- Last rib of a drone's outer wing. It holds the skins in shape, carries the aileron's outer hinge and gives the wing-tip fairing a face to sit on.
- Datum: axis of the 29.4 mm spar tube that passes through.
- Section outside the skins: 71 mm ahead to 224 mm aft, 28 mm up, 24 mm down. The skins are 0.5 mm thick.
- Hinge rod: 4 mm, 136.3 mm aft and 5.2 mm below.
- The rib is shared: wing skins end at the middle of its edge, and the fairing's rim covers the rest. From 130 mm aft the skins are cut away for the aileron, whose end turns 3 mm from the rib's inboard face.
- Loads at 3 g: about 20 N from the hinge, 45 N from the fairing.
- Two per aircraft, one per wing: 120 a year.

The loads are small, but the edge has to give glue land to two neighbours. At 4 mm thick, each gets just under 2 mm. Plywood is light, glues well and is laser-cut straight from the drawing. A flat rib without a handed side also serves both wings.

The outline lies 0.55 mm inside the wing's surface, for the skin and its glue. The nose is squared off 4 mm behind the leading edge. The tail stops where the rib is still 3 mm thick, because a sharper point would break.

The spar hole is 29.6 mm and the hinge hole 4.2 mm. On the hinge hole, 20 N over 4 x 4 mm is little more than 1 MPa.

Two windows lighten the rib, one ahead of the spar and one behind it. They leave about 10 mm of rim along the skins and 9 mm round the spar. Aft of them the wood stays solid round the hinge rod.

The part in build123d (millimetres):

```python
"""Tip rib. X runs aft and Y up; the spar's axis lies at X = 296, Y = 12."""

import math
from bisect import bisect
from build123d import *

THIN_SKIN = 0.5  # of the outer wings, the tail, the control surfaces and the fairings round the boom tubes
GLUE = 0.1
PLY = 3
PLY_MID = 4
WING_Z = 877
WEDGE, DROOP = 8.4, 4.4
UP, LOW = WEDGE + DROOP, WEDGE - DROOP
BOOM_X = 960
SADDLE_HALF = 65
TIP_X = 2300
WING_TE = 520  # the trailing edge's place along X
SADDLE_SECTION = (0, WING_TE, 65, 48, UP, LOW)
OUTER = [(BOOM_X + SADDLE_HALF, *SADDLE_SECTION), (TIP_X, 225, WING_TE, 40, 12, UP, LOW)]
SPAR_Z = 889
REAR_Y = 296
OUTER_SPAR = (29.4, 26.6)
FLAP_CHORD = 88
WEB_Y = -15
HINGE_D = 4
SERVO_Y = -60
SERVO = (52, 56, 26)
SERVO_SHAFT = 14
SERVO_EARS = 34
AILERON_Y, AILERON_Z = WING_TE - FLAP_CHORD * math.cos(math.radians(DROOP)), FLAP_CHORD * math.sin(math.radians(DROOP))
TEE_NUT = {3: (4.2, 9), 4: (5.5, 13)}  # barrel and flange


def sin(angle):
    return math.sin(math.radians(angle))


def cos(angle):
    return math.cos(math.radians(angle))


def between(rows, x):
    """The row at x, on straight lines between the rows."""
    k = min(max(bisect([r[0] for r in rows], x), 1), len(rows) - 1)
    a, b = rows[k - 1], rows[k]
    return tuple(p + (q - p) * (x - a[0]) / (b[0] - a[0]) for p, q in zip(a, b))


def surface(le, te, high, angle, wall, short=0):
    """One side of an aerofoil in the XY plane, X along the chord; high is negative for the underside."""
    side, chord, slope = math.copysign(1, high), te - le, math.tan(math.radians(angle))
    top, crest, knee = abs(high) - wall, le + 0.3 * chord, te - min(110, 0.38 * chord)
    level = lambda y: (te - y) * slope - wall / cos(angle)
    end, run = te - (short or wall / sin(angle)), knee - crest
    at = lambda y, z: Vector(y, side * z)
    return [Edge.make_bezier(at(le + wall, 0), at(le + wall, 0.55 * top), at(le + 0.12 * chord + wall / 2, top), at(crest, top)),
            Edge.make_bezier(at(crest, top), at(crest + 0.4 * run, top), at(knee - 0.3 * run, level(knee - 0.3 * run)), at(knee, level(knee))),
            Edge.make_line(at(knee, level(knee)), at(end, level(end)))]


def aerofoil(section, wall, blunt):
    """The closed outline one wall inside the section; it ends where it is blunt thick."""
    le, te, high, deep, up, low = section
    short = (wall / cos(up) + wall / cos(low) + blunt) / (math.tan(math.radians(up)) + math.tan(math.radians(low)))
    upper, lower = surface(le, te, high, up, wall, short), surface(le, te, -deep, low, wall, short)
    return Wire([*upper, Edge.make_line(upper[2] @ 1, lower[2] @ 1), *lower[::-1]])


def plate(sketch, thick):
    with BuildPart() as part:
        extrude(sketch, amount=thick, dir=(0, 0, 1))
    return part.part


SPAR_RISE = SPAR_Z - WING_Z
OUTER_HOLE = (REAR_Y, SPAR_RISE, OUTER_SPAR[0] + 0.2)
WING_PIN = (AILERON_Y, AILERON_Z, HINGE_D + 0.2)
SERVO_MID = SERVO_Y + SERVO_SHAFT - SERVO[1] / 2
RIB_RIM, RIB_POST, RIB_BAY, RIB_NOSE = 10, 9, 95, (4, 10)  # the nose is cut back by 4 on this rib, and by 10 on ribs that a glass tape inside the leading edge runs past


def rib_windows(section, holes, end):
    """Corners of the windows between a rib's holes."""
    le, te, high, deep, up, low = section
    upper, lower = ([(p.X, p.Y) for edge in surface(le, te, h, angle, 0) for k in range(1, 21) for p in [edge @ (k / 20)]] for h, angle in ((high, up), (-deep, low)))
    rims = lambda y: (round(between(lower, y)[1] + RIB_RIM), round(between(upper, y)[1] - RIB_RIM))
    stops = [le + 30, *(y + k * (d / 2 + RIB_POST) for y, _, d in sorted(holes) if y < end for k in (-1, 1)), end - RIB_POST]
    windows = []
    for start, stop in zip(stops[::2], stops[1::2]):
        count = math.ceil((stop - start) / RIB_BAY)
        for k in range(count):
            y0, y1 = (round(start + (k + j) * (stop - start + RIB_POST) / count - j * RIB_POST) for j in (0, 1))
            (a, b), (c, d) = rims(y0), rims(y1)
            if min(y1 - y0 - 4, b - a, d - c) >= 12:
                windows.append([(y0, a), (y1, c), (y1, d), (y0, b)])
    return windows


def section_at(rows, x):
    return between(rows, x)[1:]


section = section_at(OUTER, TIP_X + PLY_MID / 2)
thick = PLY_MID
holes = [OUTER_HOLE, WING_PIN]
hinge = None
servo = False
skin = THIN_SKIN
nose = RIB_NOSE[0]
solid = (0, 0)

end = section[1] - 115 if hinge is None else hinge.position.X + (SERVO_MID - SERVO_EARS - 3 if servo else WEB_Y - PLY)
with BuildSketch() as outline:
    add(Face(aerofoil(section, skin + GLUE / 2, 3)))
    with Locations((section[0] + nose, 0)):
        Rectangle(20, 200, align=(Align.MAX, Align.CENTER), mode=Mode.SUBTRACT)
    if hinge is not None:
        with Locations(hinge * Pos(WEB_Y - PLY - GLUE, 0)):
            Rectangle(200, 100, align=(Align.MIN, Align.CENTER), mode=Mode.SUBTRACT)
    if servo:
        with Locations(hinge * Pos(SERVO_MID, 0)):
            Rectangle(SERVO[1] + 0.6, SERVO[2] + 0.6, mode=Mode.SUBTRACT)
            with GridLocations(2 * SERVO_EARS, 0, 2, 1):
                Circle(TEE_NUT[3][0] / 2, mode=Mode.SUBTRACT)
    for y, z, d in holes:
        with Locations((y, z)):
            Circle(d / 2, mode=Mode.SUBTRACT)
    for window in rib_windows(section, holes, end):
        if not solid[0] < window[0][0] < solid[1]:
            with BuildSketch(mode=Mode.SUBTRACT) as cut:
                Polygon(*window, align=None)
                fillet(cut.vertices(), 4)

result = plate(outline.sketch, thick)
```
